A lampshade's lower ring hangs from a flat centre washer on three of these. Heights are from the washer's underside, radii from its centre.

The washer is steel, 1.2 mm thick, 41 mm inside and 66 mm outside. The lamp holder's shoulder, 22 mm in radius, presses against its underside. The ring is 4 mm steel wire with its centre line at 209.55 mm radius, 39.45 mm down. Just above the ring, the shade's wall begins at 211.5 mm radius, and nothing may press on it.

The shade's weight and a knock that nearly tips the lamp put up to 7.5 N, vertically, on the outer end. The frame is made as one permanent unit and then coated white. It shouldn't throw a broad shadow. We use 60,000 a year.

Round wire throws the thinnest shadow and welds well to both neighbours, so I use 4 mm S235. Taken as a cantilever from the washer's edge, 7.5 N × 176.5 mm on 6.3 mm³ gives about 210 MPa, under the yield of 235 MPa. That is close, so I wouldn't go thinner.

The inner end lies flat under the washer. It starts at 23 mm radius, 1 mm clear of the holder's shoulder, which leaves 10 mm of contact to weld. A single bend of 8 mm radius at 36 mm, just outside the washer, turns the wire down by about 11°.

The outer end is flattened to 1.6 x 7.8 mm over 8 mm and lies on top of the ring. It gives the resistance weld a flat seat and stops just short of the shade's wall.

The wire is cut, flattened and bent, and coated after the frame is welded.

The model, in FreeCAD:

```python
"""Spoke. Origin: on the washer's axis, 2 mm below its underside, level with the middle of the wire's inner end."""

import math
import FreeCAD as App
import Part
from FreeCAD import Vector

SHADE_D = 425
CLOTH, LINER, WIRE = 0.5, 0.4, 4
TAPE = 0.5
FITTER_UP = 42
SPOKE_START, SPOKE_KNEE, SPOKE_BEND_R = 23, 36, 8
SPOKE_FLAT, FLAT_T, FLAT_W, FLAT_RUN = 8, 0.4 * WIRE, 1.96 * WIRE, 1.2 * WIRE  # end flattened for its weld
LINER_OUT = WIRE / 2 + 0.05  # from the rings' centres, with glue
CLOTH_OUT = LINER_OUT + LINER
RING_R, RING_Z = SHADE_D / 2 - CLOTH - CLOTH_OUT, LINER_OUT + TAPE
SPOKE_RUN, SPOKE_DROP = RING_R - SPOKE_KNEE, FITTER_UP - WIRE / 2 - RING_Z
SPOKE_SLOPE = math.degrees(math.atan(SPOKE_DROP / SPOKE_RUN) - math.asin((WIRE + FLAT_T) / 2 / math.hypot(SPOKE_RUN, SPOKE_DROP)))
SPOKE_L = math.hypot(SPOKE_RUN, SPOKE_DROP) + 0.8  # from the knee, ending on the ring

knee = App.Placement(Vector(SPOKE_KNEE, 0, 0), App.Rotation(Vector(0, 1, 0), 90 + SPOKE_SLOPE))
flat = knee * App.Placement(Vector(0, 0, SPOKE_L - SPOKE_FLAT), App.Rotation())
neck = knee * App.Placement(Vector(0, 0, SPOKE_L - SPOKE_FLAT - FLAT_RUN), App.Rotation())

half_slope = math.radians(SPOKE_SLOPE) / 2
bend = SPOKE_BEND_R * math.tan(half_slope)  # from the knee to each end of the bend
bend_start = Vector(SPOKE_KNEE - bend, 0, 0)
bend_mid = bend_start + Vector(math.sin(half_slope), 0, math.cos(half_slope) - 1) * SPOKE_BEND_R
bend_end = knee.multVec(Vector(0, 0, bend))
path = Part.Wire([
    Part.LineSegment(Vector(SPOKE_START, 0, 0), bend_start).toShape(),
    Part.Arc(bend_start, bend_mid, bend_end).toShape(),
    Part.LineSegment(bend_end, neck.Base).toShape(),
])

profile = Part.Wire(Part.makeCircle(WIRE / 2, Vector(SPOKE_START, 0, 0), Vector(1, 0, 0)))
wire = path.makePipeShell([profile], True, False)

neck_round = Part.Wire(Part.makeCircle(WIRE / 2))
neck_round.Placement = neck
flat_rect = Part.makePolygon([
    Vector(-FLAT_T / 2, -FLAT_W / 2, 0),
    Vector(FLAT_T / 2, -FLAT_W / 2, 0),
    Vector(FLAT_T / 2, FLAT_W / 2, 0),
    Vector(-FLAT_T / 2, FLAT_W / 2, 0),
], True)
flat_rect.Placement = flat
taper = Part.makeLoft([neck_round, flat_rect], True)
end = Part.Face(flat_rect).extrude(flat.Rotation.multVec(Vector(0, 0, SPOKE_FLAT)))

result = wire.fuse(taper).fuse(end)
Part.show(result)
```
